We need a lid for the gear case of a swinging wheel arm. Left and right cases are mirror images, and the same lid must fit both; 300,000 a year.

Datum: the arm's pivot axis, x toward the wheel axle, z from the case's floor face outward. The rim is at z 13. Its outline joins circles of radius 14.5 mm at x 0 and 21.5 mm at x 54.8, with a lug to x 80. Screws of 2.2 mm stand at (−10.5, 0), (18, ±14) and (77.3, 0).

Two 2 mm gear pins at x 14 and 32 end at z 14. The gear at x 32 ends at z 12 and must not wander. The axle at x 54.8 ends at z 15.4 in a flanged bush, 7 mm outside and 2.6 mm long, loaded with up to about 30 N. A saddle at z 17.7 to 19.9 and, closing over it, a slot in the wheel housing's wall, both of 4.15 mm radius, carry the arm's outer end, with about 15 N. That wall stands beside the whole lid from about z 17.5, and only the pivot may reach it. Dust and hair must stay out.

Shaft distances decide whether the gears run well, so I use glass-filled nylon: stiff, and it shrinks little along the fibres. The lid is a 2 mm plate, symmetrical about the line of shafts, so one mould serves both hands.

The pivot is an 8 mm journal moulded on the plate and cored to 4.6 mm, which keeps its wall near that of the plate. Its section of about 34 mm² carries 15 N at under 1 MPa. An 11.5 mm shoulder beside it, up to z 17.3, keeps the plate off the housing's wall and the saddle.

The pin holes are blind and end at z 14.4 under small outer bosses, and the axle's boss is closed too. No hole leads dust into the gears except those that the screws fill. The bush is pressed into a 6.96 mm bore.

A 4.2 mm boss reaches in to z 12.2 and leaves a gap of 0.2 mm to the gear at x 32. Chamfers lead the pins in.

The part in CadQuery (millimetres):

```python
"""Gear case lid."""

from math import sqrt
import cadquery as cq

DRAFT = 0.7
THIN = 2.0
CLEAR_S = 2.4
BOSS_S = 5.0
WHEEL_STAGES = ((0.5, 11, 45), (0.6, 12, 48), (0.8, 12, 45))  # module, pinion, wheel
THRUST = (4.2, 0.8)
WHEEL_SHAFTS = [sum(m * (a + b) / 2 for m, a, b in WHEEL_STAGES[:k]) for k in range(4)]
ARM = WHEEL_SHAFTS[-1]
CASE_Y = 123
CASE_R = (14.5, 21.5)
CASE_H = 13
TRUNNION_R = 4
CASE_SCREWS = [(-10.5, 0), (18, 14), (18, -14), (ARM + 22.5, 0)]
WELL_Y = (101.5, 140.8)


def level(z):
    return cq.Workplane("XY", origin=(0, 0, z))


def hull(xa, ra, xb, rb, z0, z1):
    """Two circles on the x axis and their common tangents, as a plate."""
    c = (ra - rb) / (xb - xa)
    s = sqrt(1 - c**2)
    return (
        level(z0)
        .moveTo(xa + ra * c, ra * s)
        .threePointArc((xa - ra, 0), (xa + ra * c, -ra * s))
        .lineTo(xb + rb * c, -rb * s)
        .threePointArc((xb + rb, 0), (xb + rb * c, rb * s))
        .close()
        .extrude(z1 - z0)
    )


def bore(d, x, z0, z1, size):
    """A blind hole from z0 up to z1, with a lead-in chamfer at z0."""
    return (
        cq.Workplane("XZ", origin=(x, 0, 0))
        .polyline([(0, z0), (d / 2 + size, z0), (d / 2, z0 + size), (d / 2, z1), (0, z1)])
        .close()
        .revolve(360, (0, 0), (0, 1))
    )


WHEEL_PINS = [(x, 0) for x in WHEEL_SHAFTS[1:3]]

top = CASE_H + THIN

# plate with its screw lug
lid = hull(0, CASE_R[0] - 0.15, ARM, CASE_R[1] - 0.15, CASE_H, top)
lid = lid.union(hull(ARM + 19, 3, CASE_SCREWS[3][0], 2.9, CASE_H, top))

# bosses and hollow trunnion
lid = (
    lid.union(level(top).pushPoints(WHEEL_PINS).circle(BOSS_S / 2).extrude(0.7))
    .union(level(top).circle(11.5 / 2).extrude(WELL_Y[1] - 0.5 - CASE_Y - top))
    .union(level(top).circle(TRUNNION_R).extrude(WELL_Y[1] + 2.6 - CASE_Y - top, taper=DRAFT))
    .cut(level(CASE_H).circle(4.6 / 2).extrude(THIN + 3.5, taper=DRAFT))
    .union(level(top).center(ARM, 0).circle(11 / 2).extrude(2))
    .union(level(CASE_H - THRUST[1]).pushPoints(WHEEL_PINS[1:]).circle(THRUST[0] / 2).extrude(THRUST[1]))
)

# shaft and pin seats
lid = (
    lid.cut(bore(6.96, ARM, CASE_H, top + 0.7, 0.4))
    .cut(bore(2.05, WHEEL_PINS[0][0], CASE_H, 14.4, 0.3))
    .cut(bore(2.05, WHEEL_PINS[1][0], CASE_H - THRUST[1], 14.4, 0.3))
)

# case screws
lid = lid.cut(level(CASE_H).pushPoints(CASE_SCREWS).circle(CLEAR_S / 2).extrude(THIN))

result = lid
```
